- The part closes the top of a narrow pipette bin and ties its two side walls together.
- Side walls: foamed PVC, with rebates 107.95 mm apart between their floors. The rebate seats start at the front plane (datum) and fall 30° rearward. The walls' upper edges stand 6.35 mm above the seats, measured square to them; the top should lie flush with these.
- Back panel: its bevelled upper end supports the underside from 250.8 to 257.2 mm behind the datum. The bin's vertical rear face is at 257.2 mm.
- All joints are solvent-cemented.
- No contents rest on it. A hand steadies the bin here while the other lifts its 18 N.
- An identification label, 18 x 7 mm with 2 mm corners and 0.3 mm thick, goes near the front, out of the way of wiping.
- Hands reach in below the front edge. Cleaning is with alcohol or bleach.
- Yearly need: 300.

With only a steadying hand to bear, the top is governed by its joints. Foamed PVC board fuses to the walls with solvent cement, and 6.35 mm stock lies flush with their upper edges.

It is sawn from strip 107.95 mm wide to fill the rebates. Along the slope, the underside measures 257.2 / cos 30° = 297.0 mm. The rear end is bevelled 30°, so it stands vertical and finishes level with the bin's rear face. The underside runs over the back panel and covers its end.

The front edge and the label recess are routed. The edge has 0.5 mm chamfers above and below, for the hands that pass it. The recess is in the underside, centred 12.7 mm from the front edge, where a cloth drawn over the top doesn't reach. It is 19 x 8 mm, which leaves 0.5 mm round the label, and 0.5 mm deep, so the label lies 0.2 mm below the surface. Its 2.5 mm corners follow the label's and suit a small cutter.

The model, in build123d:

```python
"""Top."""

from math import cos, radians, tan
from build123d import *

INCH = 25.4
WIDTH = 4.5 * INCH
DEPTH = 10.125 * INCH
SHEET = INCH / 4
TOP_SLOPE = 30
HOUSING = SHEET / 2  # depth of the rebates and grooves in the sides
LEAD_IN = 0.5  # chamfer on the front edges, where hands and wrappers pass
LABEL_SIZE = (19, 8)  # recess under the top
LABEL_RADIUS = 2.5
LABEL_DEPTH = 0.5
LABEL_SETBACK = INCH / 2


def fall(run, slope=TOP_SLOPE):
    return run * tan(radians(slope))


def along(run, slope):
    return run / cos(radians(slope))


STRIP = WIDTH - 2 * (SHEET - HOUSING)  # width of base, back and top
TOP = (STRIP, along(DEPTH, TOP_SLOPE), TOP_SLOPE)


def make_strip(width, length, bevel):
    """A cross panel's blank: square at y = 0 and bevelled at the far end."""
    with BuildPart() as strip:
        with BuildSketch(Plane.YZ):
            Polygon((0, 0), (length, 0), (length - fall(SHEET, bevel), SHEET), (0, SHEET), align=None)
        extrude(amount=width / 2, both=True)
    return strip.part


def make_panel(*sizes):
    """A strip whose square end is a front edge, chamfered above and below."""
    with BuildPart() as panel:
        add(make_strip(*sizes))
        chamfer(panel.edges().filter_by(Axis.X).group_by(Axis.Y)[0], LEAD_IN)
    return panel.part


with BuildPart() as top:
    add(make_panel(*TOP))
    with BuildSketch():
        with Locations((0, LABEL_SETBACK)):
            RectangleRounded(*LABEL_SIZE, LABEL_RADIUS)
    extrude(amount=LABEL_DEPTH, mode=Mode.SUBTRACT)

result = top.part
```
